A wind turbine blade of PA6-GF30 has a hollow arm, open on its flat side. Your part closes it, and must stiffen it against twist under the cup's pull of up to 2.6 kN.

Datum: x out from the rotor's axis, y up from the arm's middle, z into the arm from its flat face. The seat is 2.4 mm deep and 38 wide, and starts at x = 23.5; from x = 277 it flares toward the cup. There it meets an arched opening in the cup's flank, 86 wide and 32 high, with a seat about 1.8 mm deep and a 2 mm ledge.

Inside, walls stand at y = ±17, a rib runs along y = 0, and 2 mm cross ribs stand every 41 mm from x = 69 to 274. A bulkhead is at x = 316. The ribs reach the seat's floor. Gutters 12 mm wide and 1.5 deep let water over the cross ribs from x = 110 on, and over the long rib between x = 274 and the bulkhead.

Glue line 0.15 mm. Outside flush. Rain that gets in must get out. 25,000 a year.

The cover is bonded for life, so it should swell and shrink with the blade: the same PA6-GF30, injection moulded.

A strip 2.25 mm thick fills the seat flush on its glue line. It has 0.2 mm of play at the sides and 0.7 at the root, and widens with the seat. At the cup it turns into an arched tongue, about 1.65 mm thick, that closes the opening in the flank and continues the trough's surface.

Glue on the ledge alone could peel as the arm twists. So ten skirts, two in each of the five bays, reach 6 mm further in and lap on the walls at y = ±17, where the glue works in shear. They are 35 mm long, which leaves 2 mm to the cross ribs at each end, and 1.4 thick, with 1 degree of draft.

A slot of 8 x 2 mm at the bulkhead's foot, low in the flared end, lets water out.

CAD program (build123d, mm):

```python
"""Arm cover. Flush with the arm's flat face; its tongue lies flush in the cup's flank."""

import functools
import math
from build123d import *

SCREW_RADII = (38, 62)
ROTOR_R, OUTER_A, OUTER_B = 450, 276, 303  # the outer rim is an ellipse: reach and half axes
INNER_R, INNER_A, INNER_B = 318, 230, 278  # the inner rim
TIP_X, TIP_LEAN, TIP_ROUND = 136, 7, 6
CUP_DEPTH, TIP_DEPTH = 74, 66
CUP_NOSE, TIP_NOSE = 18, 12  # radius of the trough's bottom
CUP_SECTIONS, OVERRUN = 25, 3  # the lofts run past the tips and the rim, and are trimmed there
WALL, INNER_WALL, NOSE_WALL, TIP_WALL = 4.5, 5.5, 5.5, 2  # the cup is thickest from the arm to the trough's bottom, where it is bent most, and light in the horns
TAPER_START, TAPER_END = 0.1, 0.6  # shares of a horn's length, between which its wall thins
ARM_X = 22
ARM_H = 40
ARM_BLEND = 30
ARM_PROUD = 0.5
ARM_DRAFT = 1
ARM_WALL = 3.5  # it has the cup's wall from its last cross rib on
HOLLOW_HALF = ARM_H / 2 + ARM_PROUD - ARM_WALL
RIB = 2
BAY = 41
BAYS = 5
ARM_BOSS_W = 16
CROSS_RIBS = tuple(SCREW_RADII[1] + (ARM_BOSS_W - RIB) / 2 + k * BAY for k in range(BAYS + 1))  # the first is the outer boss's face
TIE_X = 316
MOUTH_HALF, MOUTH_H, MOUTH_L = 43, 32, 40  # the hollow opens through the cup's flank, so that the mould's core draws
COVER_SEAT, TONGUE_T, COVER_LEDGE, COVER_PLAY = 2.4, 1.5, 2, 0.2  # a solid arm is too thick to mould: it is cored, and shut by a cover that is bonded in
BOND_LINE, SKIRT_T, SKIRT_H, SKIRT_END = 0.15, 1.4, 6, 2  # in each bay a skirt of the cover laps on both walls, so that the glue works in shear
COVER_T = COVER_SEAT - BOND_LINE
WEEP_L = 8
WEEP_W = 2
WEEP_Y = -25
COVER_FLARE_X, COVER_END_PLAY, SEAT_ROUND = 277, 0.5, 0.6  # the cover widens with the blend; its gate's stub has room at the root


def tan(degrees):
    return math.tan(math.radians(degrees))


def drafted(sketch, height, angle):
    """A prism that stands on a sketch; its sides lean in by the angle, or out if that is negative."""
    with BuildPart() as prism:
        extrude(sketch, height, dir=(0, 0, 1))
        draft(prism.faces().filter_by(Plane.XY, reverse=True), Plane.XY, angle)
    return prism.part


def rim_point(reach, a, b, share):
    """The point of an elliptic rim at a share of its length: -1 and 1 are the tips."""
    angle = share * math.acos((TIP_X - OVERRUN - reach + a) / a)
    return Vector(reach - a + a * math.cos(angle), b * math.sin(angle))


def rims(share):
    return rim_point(ROTOR_R, OUTER_A, OUTER_B, share), rim_point(INNER_R, INNER_A, INNER_B, share)


def flank_slope(width, depth, nose):
    """The angle, in radians, at which a flank rises from the rim to meet the nose."""
    return math.atan2(width / 2, nose - depth) - math.acos(nose / math.hypot(width / 2, depth - nose))


FLANK_LEAN = 90 - math.degrees(flank_slope(ROTOR_R - INNER_R, CUP_DEPTH, CUP_NOSE))


def cup_wall(share, middle):
    """The wall at a share of the cup's length: it eases from its thickness in the middle to that of the tips."""
    t = min(max((abs(share) - TAPER_START) / (TAPER_END - TAPER_START), 0), 1)
    return middle + (TIP_WALL - middle) * t * t * (3 - 2 * t)


def cup_section(share, inset):
    """The trough's section from rim to rim: two flanks and a round nose. The inset is that of the outer flank's middle, and follows the wall from there."""
    (outer, inner), (outer_tip, inner_tip) = rims(share), rims(1)
    width, narrowest = (outer - inner).length, (outer_tip - inner_tip).length
    fullness = (width - narrowest) / (ROTOR_R - INNER_R - narrowest)
    nose, depth = TIP_NOSE + (CUP_NOSE - TIP_NOSE) * fullness, TIP_DEPTH + (CUP_DEPTH - TIP_DEPTH) * fullness
    at_outer, at_inner, at_nose = (inset / WALL * cup_wall(share, middle) for middle in (WALL, INNER_WALL, NOSE_WALL))
    across = (outer - inner).normalized() / math.sin(flank_slope(width, depth, nose))
    outer, inner = outer - across * at_outer, inner + across * at_inner
    width, nose, depth = (outer - inner).length, nose - at_nose, depth - at_nose
    slope = flank_slope(width, depth, nose)
    bow = [Vector(0, depth - nose) + Vector(math.sin(slope * k / 3), math.cos(slope * k / 3)) * nose for k in range(4)]
    step, flank = nose * slope / 3, (bow[-1].Y + OVERRUN + inset) / math.sin(slope)
    side = bow + [bow[-1] + Vector(math.cos(slope), -math.sin(slope)) * (step * k + (flank - 4 * step) * (k / 4) ** 2) for k in range(1, 5)]
    lean = (at_inner - at_outer) * across.length / 2 / depth  # keeps the nose in the middle between unlike flanks
    points = [Vector(way * p.X - lean * p.Y, p.Y) for way, flank_points in ((-1, side[:0:-1]), (1, side)) for p in flank_points]
    with BuildSketch(Plane((outer + inner) / 2, x_dir=outer - inner, z_dir=(outer - inner).cross(Vector(0, 0, 1)))) as section:
        with BuildLine():
            add(Edge.make_spline(points, parameters=list(range(len(points)))))
            Line(points[-1], points[0])
        make_face()
    return section.sketch


@functools.cache
def cup_body(inset):
    """The crescent as a solid with blunt tips; inset by the wall, the room in it."""
    sections, at_tip = [cup_section(2 * k / (CUP_SECTIONS - 1) - 1, inset) for k in range(CUP_SECTIONS)], inset / WALL * TIP_WALL
    tips = Plane((TIP_X, 0, 0), z_dir=(1, 0, -tan(TIP_LEAN))).offset(at_tip)
    with BuildPart() as cup:
        loft(sections)
        split(bisect_by=tips)
        fillet([end.edges().sort_by(SortBy.LENGTH)[-1] for end in cup.faces().filter_by(tips)], TIP_ROUND - at_tip)
    return cup.part


def cover_outline(play, end_play=0):
    """The arm cover and its seat: a strip that flares toward the cup, a lip's width inside the blend."""
    half, lip, end = HOLLOW_HALF + COVER_LEDGE - play, ARM_WALL - COVER_LEDGE + play, INNER_R + 2 * WALL
    start, blend = ARM_X + lip + end_play, ARM_BLEND + lip
    with BuildSketch() as outline:
        with Locations((end, 0)):
            Rectangle(end - start, 2 * half, align=(Align.MAX, Align.CENTER))
            fillet(outline.vertices().group_by(Axis.X)[0], COVER_LEDGE)
            Rectangle(end - COVER_FLARE_X, 2 * (MOUTH_HALF + COVER_LEDGE - play), align=(Align.MAX, Align.CENTER))
        with Locations((COVER_FLARE_X, half + blend), (COVER_FLARE_X, -half - blend)):
            Ellipse(blend / math.cos(math.radians(FLANK_LEAN)), blend, mode=Mode.SUBTRACT)
        fillet(outline.vertices().group_by(Axis.X)[-2], COVER_LEDGE)
    return outline.sketch


def mouth(play):
    """An arch along the arm and through the cup's flank: the hollow flares no further than this."""
    with BuildPart() as arch:
        with BuildSketch(Plane.YZ):
            with Locations(Location((0, -OVERRUN), 180)):
                Ellipse(MOUTH_HALF - play, MOUTH_H + OVERRUN - play)
        extrude(amount=INNER_R + MOUTH_L)
        split(bisect_by=Plane.XY)
    return arch.part


def tongue(play, gap=0):
    """The arch, as far as it lies in the cup's wall or in the cup: the cover's tongue, and its seat."""
    arch, back = mouth(play), cup_body(WALL - TONGUE_T + gap)
    with BuildPart() as plug:
        add(arch)
        add(back, mode=Mode.INTERSECT)
        fillet(plug.edges().filter_by(lambda edge: edge.center().Z > COVER_SEAT and edge.bounding_box().min.X < INNER_R + WALL), SEAT_ROUND)
    return plug.part


@functools.cache
def cover_body():
    """The cover's strip, its skirts, and its tongue, which still reaches into the cup."""
    with BuildSketch() as foot:
        RectangleRounded(BAY - RIB - 2 * SKIRT_END, SKIRT_T, SEAT_ROUND)
    outline, plug, skirt = cover_outline(COVER_PLAY, COVER_END_PLAY), tongue(COVER_PLAY, BOND_LINE), drafted(foot.sketch, COVER_T + SKIRT_H, ARM_DRAFT)
    with BuildPart() as body:
        extrude(outline, COVER_T, dir=(0, 0, 1))
        fillet(body.edges().group_by(Axis.Z)[-1], SEAT_ROUND)
        add(plug)
        with Locations((CROSS_RIBS[0] + BAYS * BAY / 2, 0)):
            with GridLocations(BAY, 2 * (HOLLOW_HALF - COVER_PLAY) - SKIRT_T, BAYS, 2):
                add(skirt)
        with BuildSketch():
            with Locations((TIE_X, WEEP_Y)):
                SlotOverall(WEEP_L, WEEP_W)
        extrude(amount=COVER_T, mode=Mode.SUBTRACT)
    return body.part


body, room = cover_body(), cup_body(WALL)
with BuildPart() as cover:
    add(body)
    add(room, mode=Mode.SUBTRACT)

result = cover.part
```
